A drone's battery tray is pulled out and carried by a handle at each end. The tray weighs 25 kg loaded, and one handle may briefly take all of it.

The datum is the outer face of the tray's upright end wall, 2 mm aluminium sheet, on the centreline and 36 mm above the tray's underside. The wall ends 14 mm above that point.

Battery plugs hang just above and may drop to handle height when pulled. They measure 14 mm outward by 26 mm sideways, and are centred 36 mm out from the wall at 33 and 98 mm either side of the centreline. The front handle also passes through a frame opening 230 mm wide, whose sill lies 12 mm below the datum. Users wear gloves. We need 120 a year, for outdoor use.

The gloved hand and the plugs set the shape. A bow of 12 mm round bar, 130 mm between leg centres and 56 mm out, leaves 50 mm clear behind the grip. The inner plugs come down inside it, nearly 6 mm or more from the bar, and the outer ones pass outside the legs. Its underside clears the sill by 6 mm.

If one handle takes the whole tray, 250 N x 56 mm gives 14 N m, or 7 N m a leg. At the threaded ends that is 43 MPa on 164 mm³. The screws and the thin wall need a pull test.

Bending is the direct way to make it, with no joints. On a 24 mm centreline radius the outside stretches by 6 / 24 = 25%, so the 6061 is bent soft, then solution-treated, quenched and aged to T6; ageing alone would leave it soft. Each end has an M5 thread 11 mm deep, for a screw from inside the tray.

The part in build123d (millimetres):

```python
"""Tray handle."""

from functools import cache
from build123d import *

PITCH = {3: 0.5, 4: 0.7, 5: 0.8, 6: 1, 8: 1.25}
HANDLE_D = 12
HANDLE_W = 130
HANDLE_OUT = 56
HANDLE_R = 24
HANDLE_THREAD = 11


def section(*points):
    """A half section (radius, height), to be revolved about z."""
    with BuildSketch(Plane.XZ) as s:
        Polygon(*points, align=None)
    return s.sketch


def tap_drill_depth(d, depth):
    return depth + 3 * PITCH[d]


@cache
def tapped(d, depth):
    """A blind thread that runs down from z = 0, with the drilled room under it."""
    core, end = (d - PITCH[d]) / 2, tap_drill_depth(d, depth)
    with BuildPart() as p:
        revolve(section((0, 0), (d / 2, 0), (d / 2, -depth), (core, -depth), (core, -end), (0, -end - 0.6 * core)), Axis.Z)
    return p.part


w = HANDLE_W / 2
with BuildPart() as p:
    with BuildLine() as bow:
        FilletPolyline((0, -w), (-HANDLE_OUT, -w), (-HANDLE_OUT, w), (0, w), radius=HANDLE_R)
    with BuildSketch(Plane.YZ):
        with Locations((-w, 0)):
            Circle(HANDLE_D / 2)
    sweep(path=bow.wire())
    with Locations(*[Location((0, y, 0), (0, 90, 0)) for y in (-w, w)]):
        add(tapped(5, HANDLE_THREAD), mode=Mode.SUBTRACT)

result = p.part
```
